- Ends the turning of a robot's turret in both directions. It stands on the fixed base.
- Datum: the turning axis and the base's mounting face.
- Seat: a slot in the cast base, 60.2 wide and open to the rear, its floor at height 190, centred 223 behind the axis. It has four M10 threads on 36 × 22.
- A polyurethane bumper on the turret arrives at heights 231 to 254, at about 122 to 159 from the axis. Its flanks then lie flat, 11 to either side of the centre plane.
- The turret sweeps everything inside radius 116. From height 253 to 290 it reaches out to radius 173, and higher up farther.
- Drive torque at the stop: up to 1,150 N·m. Crash: 430 J.
- After a crash the castings must be sound; this part may be replaced.
- 300 a year.

Since this part may be lost and the castings may not, it should bend before they break. That calls for soft, tough steel: S235 bar, milled, left unhardened and blackened.

A block of 60 × 46 fits the slot, whose sides take the twist, and four M10 screws hold it down. Their heads stand up to height 260, but over 30 outside the turret's reach there. From the block a tongue 22 wide and 20 high reaches forward to 121, which is 5 clear of the turret. Nothing supports it from below, so the bending stays in the tongue.

The drive pushes with 1,150 / 0.14 = 8.2 kN, 51 mm from the root radius, which gives 420 N·m. Simple bending gives 260 N/mm², so the skin yields, as S235 bar over 40 mm thick is good for 215; the whole section yields only at 215 × 20 × 22² / 4 = 520 N·m. A crash can bend it by 430 / 520 rad, some 47° at most, less what the bumper takes.

The 8.5 mm root radii keep it from tearing.

The model, in FreeCAD:

```python
"""Stop post. The origin is the middle of the block's foot, on the slot's floor, with z up; the turning axis is at y = -223 and the base's mounting face at z = -190."""

import FreeCAD as App
import Part
from FreeCAD import Vector

CLEARANCE = {3: 3.4, 4: 4.5, 5: 5.5, 6: 6.6, 8: 9.0, 10: 11.0, 12: 14.0, 16: 18.0}


def corners(w, h, x=0, y=0):
    return [(x + w / 2, y + h / 2), (x - w / 2, y + h / 2), (x - w / 2, y - h / 2), (x + w / 2, y - h / 2)]


POST_Y = 223
POST = (60, 46)
POST_H = 60
POST_SCREWS = (36, 22)
TONGUE_W, TONGUE_H, TONGUE_Y, TONGUE_ROOT = 22, 20, 121, 8.5


def section(points):
    """A closed outline through points."""
    points = [Vector(x, y, 0) for x, y in points]
    return Part.Face(Part.makePolygon(points + points[:1]))


def upright_edges(shape):
    return [e for e in shape.Edges if e.BoundBox.ZLength > POST_H - 1]


def post_body():
    (w, length), half, tip = POST, TONGUE_W / 2, TONGUE_Y - POST_Y
    side = [(half, tip), (half, -length / 2), (w / 2, -length / 2), (w / 2, length / 2)]
    body = section([*side, *[(-x, y) for x, y in reversed(side)]]).extrude(Vector(0, 0, POST_H))
    roots = [e for e in upright_edges(body) if abs(e.CenterOfMass.x) < half + 1 and e.CenterOfMass.y > tip + 1]
    body = body.makeFillet(TONGUE_ROOT, roots)
    outer = [e for e in upright_edges(body) if abs(e.CenterOfMass.x) > w / 2 - 1 or e.CenterOfMass.y < tip + 1]
    return body.makeFillet(1, outer)


def post_relief():
    """The room under the tongue."""
    w, h = POST[0] + 30, POST_Y - TONGUE_Y
    return Part.makeBox(w, h, POST_H, Vector(-w / 2, -POST[1] / 2 - h, -TONGUE_H))


screws = [Part.makeCylinder(CLEARANCE[10] / 2, POST_H + 2, Vector(x, y, -1)) for x, y in corners(*POST_SCREWS)]

post = post_body().cut(post_relief()).removeSplitter()
for screw in screws:
    post = post.cut(screw)

result = post.removeSplitter()
Part.show(result)
```
